Forty of these are needed a year, two in each 12 kg indoor robot, to hold a safety foot that touches the floor only if the robot tips. The post hangs from a 5 mm chassis plate by an M5 x 14 screw from above; 47 mm lower, its end rests on a 2 mm plastic cover with an 11.6 mm hole, through which the foot, 11 mm thick with an M6 stud 10 mm long, seats against it from below. In a tip the foot can take the whole weight, 118 N, and 59 N of sideways drag at its end, 26 mm under the post.

The length is given: 47 mm between plate and cover. The diameter is open, and the cover's hole settles it. The lower face must bear on plastic round an 11.6 mm hole, so a 10 mm post would slip through. At 16 mm, less 0.5 chamfers, a ring from 11.6 to 15 mm remains.

Strength follows easily. The drag gives 59 x 73 = 4.3 N m at the chassis; with the M5 bore taken out, the section sees about 11 MPa, so aluminium 6061-T6 is ample.

It is turned from bright bar and tapped from both ends: M5 above, M6 below, each with 11 mm of full thread. The two drilled holes end well apart, which leaves solid metal in the middle.

The model, in CadQuery:

```python
"""Foot post."""

import cadquery as cq

PITCH = {2: 0.4, 2.5: 0.45, 3: 0.5, 4: 0.7, 5: 0.8, 6: 1, 8: 1.25, 22: 1}
TAP_DRILL = {2: 1.6, 3: 2.5, 4: 3.3, 5: 4.2, 6: 5, 8: 6.8}
LEAD = 0.5  # lead-in chamfers
POST_THREAD = 11
CHASSIS_Z = 79
BOTTOM_Z = 30
BOTTOM_T = 2
FOOT_POST_D = 16


def turned(profile):
    """A round body from its (radius, z) corners."""
    return cq.Workplane("XZ").polyline(profile).close().revolve(360, (0, 0, 0), (0, 1, 0))


def drill_depth(d, thread):
    return round(thread + 2 * PITCH[d] + 0.5, 1)


def tapped(d, thread):
    """A blind tapped hole down from z = 0, with the drilled hole and point under it."""
    core, depth = TAP_DRILL[d] / 2, drill_depth(d, thread)
    return turned([(0, 0), (d / 2, 0), (d / 2, -thread), (core, -thread), (core, -depth), (0, -depth - 0.6 * core)])


BASE_POST_L = CHASSIS_Z - BOTTOM_Z - BOTTOM_T
diameter = FOOT_POST_D
lower = 6
upper = 5

post = (
    cq.Workplane("XY")
    .circle(diameter / 2)
    .extrude(BASE_POST_L)
    .edges("%CIRCLE")
    .chamfer(LEAD)
    .cut(tapped(lower, POST_THREAD).rotate((0, 0, 0), (1, 0, 0), 180))
    .cut(tapped(upper, POST_THREAD).translate((0, 0, BASE_POST_L)))
)

result = post
```
